- Sits on a small gearmotor's shaft and turns the pinion of a lead screw.
- Datum: the motor's mounting face, distances along the shaft, in mm.
- Shaft: 5 mm across, 12.5 long, with a flat 1 deep from 3.5 to its end.
- A 2 mm plate lies on the motor's face; the motor's pilot reaches 2.5. Three M3 button heads on the plate, 5.7 across, reach 3.65; the nearest is centred 8.2 from the shaft's axis. Another plate lies at 14.
- Pinion: 20 teeth, module 0.8, 20°, stainless steel, 24 away, teeth from 9 to 13.
- Peak torque: 0.24 N m. Speed up to about 525 rpm, greased, short runs.
- The drive hangs ahead of a robot's wheels, where each gram adds to its tendency to tip.
- Yearly need: 800, two per robot.

Weight decides the material. In 6061 aluminium this gear weighs about 10 g; in steel it would be 28 g. The tooth force at peak is 0.24/0.016 = 15 N on teeth 4 mm wide, which aluminium can bear. The flanks are anodised and run in grease; their wear is to be tested.

Centres of 24 mm and a 20-tooth pinion call for 40 teeth, with a pitch diameter of 32 mm. A hub of 12 mm, 5 mm long, lies toward the motor and takes an M3 set screw on the shaft's flat. It begins 4 mm from the motor's face, clear of the pilot and 0.35 mm clear of the nearest screw head, and brings the teeth level with the pinion's. They end 1 mm before the far plate.

The blank is turned with its bore reamed to 5 mm, so the teeth run true, and is then hobbed.

The part in CadQuery (millimetres):

```python
"""Motor gear. The origin is on the shaft's axis at the hub's end, 4 mm from the motor's face; +z points away from the motor."""

from math import acos, cos, degrees, pi, radians, sin, tan
import cadquery as cq

JOURNAL_D = 5
MODULE = 0.8
GEAR_TEETH = 40
GEAR_W = 4
GEAR_HUB = (12, 5)
BACKLASH = 0.08


def polar(r, angle):
    return r * cos(radians(angle)), r * sin(radians(angle))


def gear(teeth, width, z):
    """Involute teeth of 20 degrees, one on the x axis."""
    pitch = MODULE * teeth / 2
    base, root, tip = pitch * cos(radians(20)), pitch - 1.25 * MODULE, pitch + MODULE
    involute = lambda r: tan(acos(min(base / r, 1))) - acos(min(base / r, 1))
    half = lambda r: degrees((pi * MODULE - 2 * BACKLASH) / (4 * pitch) + involute(pitch) - involute(r))
    at = lambda r, s, k: polar(r, 360 * k / teeth + s * half(r))
    profile = cq.Workplane("XY", origin=(0, 0, z)).moveTo(*at(root, 1, -1))
    for k in range(teeth):
        profile = (
            profile.lineTo(*at(root, -1, k))
            .lineTo(*at(base, -1, k))
            .threePointArc(at(pitch, -1, k), at(tip, -1, k))
            .lineTo(*at(tip, 1, k))
            .threePointArc(at(pitch, 1, k), at(base, 1, k))
            .lineTo(*at(root, 1, k))
        )
    return profile.close().extrude(width)


hub, length = GEAR_HUB
wheel = (
    cq.Workplane("XY")
    .circle(hub / 2)
    .extrude(length)
    .union(gear(GEAR_TEETH, GEAR_W, length))
    .faces("<Z")
    .workplane(origin=(0, 0, 0))
    .cskHole(JOURNAL_D, JOURNAL_D + 0.6, 90)
)
set_screw = cq.Workplane("YZ", origin=(hub / 2, 0, length / 2)).circle(3 / 2).extrude(-(hub / 2 - 1.8))

result = wheel.cut(set_screw)
```
